A drone's two battery packs are changed in the field through the rear of their box. This is the panel that closes it.
- Opening: 331 mm wide and 185.5 mm high, between sheet walls. The panel lies inside it, against four corner blocks, and has 1.5 mm of depth before it stands out.
- Measured from the opening's centre, the blocks have M3 threads at x ±155.5 and z ±85.75.
- Sprung captive screws are made for a 5.5 mm hole in 1.5 mm sheet.
- Straps hold the packs, so the panel carries no load when shut. Off the box it gets dropped, stacked and stepped round.
- It must lift out by hand without jamming.
- Cooling air has to pass.
- A plug bracket may be added near the top, with four M3 screws 75 mm apart across and 29 mm in height.
- 100 a year.

The captive screws settle the thickness, 1.5 mm, which also fills the opening's depth exactly. The panel is handled loose at every change of packs, so I use 7075 sheet: at that thickness it resists a permanent bend better than softer alloys. It is laser-cut, brushed at the edges and anodised.

It measures 330 × 184.5 mm, which leaves 0.5 mm all round. With 1.5 mm corner radii it drops in without jamming.

Four 5.5 mm holes near the corners take the screws, in line with the blocks' threads. Since the screws stay in the panel, none gets lost on the grass.

Twelve slanted slots, 15 mm wide, and two wedges let air through. The two upper slots nearest the middle are cut short to leave metal for the bracket's four 3.4 mm holes.

The model, in build123d:

```python
"""Box hatch. The rear wall: four captive screws free it to change the packs.
Drawn flat, with y up the panel; the origin is the box's middle, 0.75 below the opening's centre."""

from build123d import *

CLEAR = {3: 3.4, 4: 4.5, 5: 5.5}  # ISO 273, medium
FLOOR_T = 3
PANEL_T = 1.5


def quartered(*points):
    return [(sx * x, sy * y) for x, y in points for sx in ((1, -1) if x else (1,)) for sy in ((1, -1) if y else (1,))]


BOX_W = 334
BOX_L = 330
BOX_H = 190
CUBE = 14
CUBE_M = 3
CUBE_FAR = 10
THUMB_SHANK = 5.5
VENT_W, VENT_FROM, VENT_TO, VENT_SHORT, VENT_PITCH, VENT_WEDGE = 15, (20.5, 22), (47.5, 66), (29, 36), 42.5, (15, 45, 71)
VENT_R = 1.5
PLUG_HOLES = [(x, z) for x in (-37.5, 37.5) for z in (50, 79)]
BOX_IN = (BOX_W / 2 - PANEL_T, BOX_L / 2 - PANEL_T)  # half the room inside
BOX_ROOM = (FLOOR_T - BOX_H / 2, BOX_H / 2 - PANEL_T)  # floor and lid, from the box's middle
CUBE_Z = (BOX_ROOM[0] + CUBE / 2, BOX_ROOM[1] - CUBE / 2)
END_SCREWS = [(s * (BOX_IN[0] - CUBE_FAR), z) for z in CUBE_Z for s in (1, -1)]


def end_openings(short):
    """Twelve slanted slots, two wedges and the corner holes; short leaves room for a plug bracket."""
    half, tip, base = VENT_WEDGE
    with BuildSketch() as openings:
        for sz in (1, -1):
            Polygon(*[(0, sz * tip), (half, sz * base), (-half, sz * base)][::sz], align=None)
        fillet(openings.vertices(), VENT_R)
        for k in range(3):
            for sx, sz in quartered((1, 1)):
                far = VENT_SHORT if short and k == 0 and sz > 0 else VENT_TO
                a, b = [Vector(sx * (x + k * VENT_PITCH), sz * z) for x, z in (VENT_FROM, far)]
                SlotCenterPoint((a + b) / 2, b, VENT_W)
        with Locations(END_SCREWS + (PLUG_HOLES if short else [])):
            Circle(CLEAR[CUBE_M] / 2)
    return openings.sketch


openings = end_openings(True)
with BuildPart() as hatch:
    with BuildSketch():
        with Locations((0, sum(BOX_ROOM) / 2)):
            RectangleRounded(2 * BOX_IN[0] - 1, BOX_ROOM[1] - BOX_ROOM[0] - 1, VENT_R)
        add(openings, mode=Mode.SUBTRACT)
        with Locations(END_SCREWS):
            Circle(THUMB_SHANK / 2, mode=Mode.SUBTRACT)
    extrude(amount=PANEL_T)

result = hatch.part
```
